We need 3,000 pinions a year for a truck's steering gearbox. The pinion turns the drive wheel's gear and also gives the gearbox seal its running surface. Measure everything from the output shaft's front end, positive towards the gearbox.

The wheel gear asks for 22 teeth, module 2.5, 20 degrees, profile shift +0.5, and its own teeth lie between 2 and 24 mm. The shaft is 26.04 mm thick as far as a 30 mm step at 48 mm. It carries an 8 x 7 key, 28 mm long, from 14 to 42 mm, sunk 4 mm. A 50 x 62 x 7 lip seal sits from 41 to 48 mm, in a housing that starts at 39 mm with a 62 mm bore.

Torque is 53 Nm in normal use and 90 Nm when the wheel jams, which puts 3.5 kN on the teeth. Water and dirt reach the front; grease must stay behind the seal.

Teeth and seal land both need a hard surface over a tough core, so the pinion is 16MnCr5: turned, hobbed, case-hardened, then ground in the bore and on the land.

The teeth are 26 mm wide, which covers the wheel gear's band with its end chamfers outside it. Behind them a 50 mm hub runs to the shaft's step and carries the seal. The tooth roots lie at 51.25 mm, so the hob runs out over the hub without touching it.

The 26 mm bore is a press fit, 0.04 mm tight, and the key backs it up. The keyway is slotted from the rear and ends in a 34 mm relief, 4 mm wide, where the tool runs out. In front of the relief 4.5 mm of unbroken bore grips the shaft, so the keyway opens no path for water past the seal. From the keyway's corners to the tooth roots 8.8 mm of steel remains. The front face has a shallow 45 mm recess.

The model, in CadQuery:

```python
"""Pinion."""

from math import acos, cos, degrees, pi, radians, sin, tan
import cadquery as cq

SEAL = (50, 62, 7)
PRESSURE_ANGLE, BACKLASH = 20, 0.08
PINION = (22, 2.5, 0.5, 62.5)
PINION_W = 26
PINION_L = 48
TOOTH_CHAMFER = 1.2
SHAFT_END_D = 26
RECESS_D = 45
RECESS_L = 1.5
KEY = (8, 7, 28)
KEY_SUNK = 4
KEY_ROOM = 0.3
KEYWAY_FROM, RELIEF_D, RELIEF_W = 10, 34, 4  # the blind keyway ends in a relief


def polar(r, angle):
    return r * cos(radians(angle)), r * sin(radians(angle))


def spaced(count):
    return [360 * k / count for k in range(count)]


PINION_SECTION = [
    (PINION[3], 0, TOOTH_CHAMFER), (PINION[3], PINION_W, TOOTH_CHAMFER), (SEAL[0], PINION_W), (SEAL[0], PINION_L, 1),
    (SHAFT_END_D, PINION_L, 1), (SHAFT_END_D, KEYWAY_FROM), (RELIEF_D, KEYWAY_FROM), (RELIEF_D, KEYWAY_FROM - RELIEF_W),
    (SHAFT_END_D, KEYWAY_FROM - RELIEF_W), (SHAFT_END_D, RECESS_L), (RECESS_D, RECESS_L), (RECESS_D, 0)]


def section_points(corners):
    """The section as (radius, z) points, with its chamfers cut."""
    plain, points = [cq.Vector(c[0] / 2, c[1]) for c in corners], []
    for k, (corner, p) in enumerate(zip(corners, plain)):
        neighbours = (plain[k - 1], plain[(k + 1) % len(plain)])
        points += [p + (q - p).normalized() * corner[2] for q in neighbours] if len(corner) > 2 and corner[2] else [p]
    return [(p.x, p.y) for p in points]


def root_diameter(gear):
    teeth, module, shift, _ = gear
    return module * (teeth + 2 * shift - 2.5)


def flank(gear, high_d, thinner):
    """One flank as (radius, degrees from the tooth's middle), from the base circle outwards."""
    teeth, module, shift, _ = gear
    alpha = radians(PRESSURE_ANGLE)
    base = module * teeth / 2 * cos(alpha)
    half = (pi / 2 + 2 * shift * tan(alpha) - thinner / module) / teeth + tan(alpha) - alpha
    radii = [base + (high_d / 2 - base) * (k / 6) ** 1.5 for k in range(7)]
    return [(r, degrees(half - tan(acos(base / r)) + acos(base / r))) for r in radii]


def toothed(gear, low_d, high_d, thinner):
    """The wheel's outline with a tooth on +x; the flanks are radial under the base circle."""
    side, step = flank(gear, high_d, thinner), 360 / gear[0]
    (foot_r, foot), (_, crest) = side[0], side[-1]
    outline = cq.Workplane("XY").moveTo(*polar(low_d / 2, -foot))
    for a in spaced(gear[0]):
        outline = (
            outline
            .lineTo(*polar(foot_r, a - foot))
            .spline([polar(r, a - w) for r, w in side[1:]], includeCurrent=True)
            .threePointArc(polar(high_d / 2, a), polar(high_d / 2, a + crest))
            .spline([polar(r, a + w) for r, w in side[-2::-1]], includeCurrent=True)
            .lineTo(*polar(low_d / 2, a + foot))
            .threePointArc(polar(low_d / 2, a + step / 2), polar(low_d / 2, a + step - foot))
        )
    return outline.close()


def tooth_gaps(gear, width):
    """All that the hob takes away."""
    teeth = toothed(gear, root_diameter(gear), gear[3] + 0.1, BACKLASH).extrude(width)
    return cq.Workplane("XY").circle(gear[3]).extrude(width).cut(teeth)


def keyway_top(bore, key, sunk):
    return bore / 2 + key[1] - sunk + KEY_ROOM


keyway = (
    cq.Workplane("XY", origin=(0, 0, KEYWAY_FROM))
    .box(keyway_top(SHAFT_END_D, KEY, KEY_SUNK), KEY[0], PINION_L, centered=(False, True, False))
)

pinion = (
    cq.Workplane("XZ")
    .polyline(section_points(PINION_SECTION)).close()
    .revolve(360, (0, 0), (0, 1))
    .cut(tooth_gaps(PINION, PINION_W))
    .cut(keyway)
)

result = pinion
```
